In an ironing board's height lock, a cross piece joins two slides and takes the pull of the lock rod at its middle. Datum: its centre, on the axis of the legs' sliding axle.

- Sit in a socket in each slide, 15.6 mm along the rails by 20.6 mm high and 16 mm deep. The sockets' end faces are at ±115.8 mm.
- Let the 8 mm axle pass through from end to end without touching.
- Carry a 10 mm steel rod, fixed square to the middle of one upright face at axle height.
- Bear a 650 N pull from that rod, along the rails, with the slides as supports.
- Stop against a steel bracket at the board's greatest height.
- Work in steamy indoor air, uncovered.
- 100,000 a year.

The axle has to run through and the sockets are rectangular, so a box tube is the natural piece. At 15 by 20 mm it has 0.3 mm of play all round in the sockets, and at 231.6 mm long its ends meet their end faces.

The wall follows from the pull. Each slide takes 325 N, so the middle sees at most 325 N × 116 mm = 37.7 N m. Bent across its 15 mm width, a tube with a 1 mm wall and rounded corners has a section modulus of about 292 mm³, which gives 129 MPa. In S355 that leaves a margin of about 2.7. The 13 by 18 mm bore leaves 2.5 mm on each side of the axle.

The flat face gives the rod a square seat for a weld all round, which a round tube wouldn't. The tube is sawn from stock with no holes to drill, and zinc plated after the rod is welded on.

The part in CadQuery (millimetres):

```python
"""Sleeve."""

import cadquery as cq

RAIL_X = 101
RAIL_FLANGE = 14
BOX_WALL = 1
BOX_R = 2
SLIDE_PLAY = 0.8
SLEEVE_W = 15
SLEEVE_H = 20
SLIDE_X = RAIL_X + RAIL_FLANGE + SLIDE_PLAY
length = 2 * SLIDE_X

outer = cq.Workplane("XY").box(length, SLEEVE_W, SLEEVE_H).edges("|X").fillet(BOX_R)
bore = (
    cq.Workplane("XY")
    .box(length, SLEEVE_W - 2 * BOX_WALL, SLEEVE_H - 2 * BOX_WALL)
    .edges("|X")
    .fillet(BOX_R - BOX_WALL)
)

result = outer.cut(bore)
```
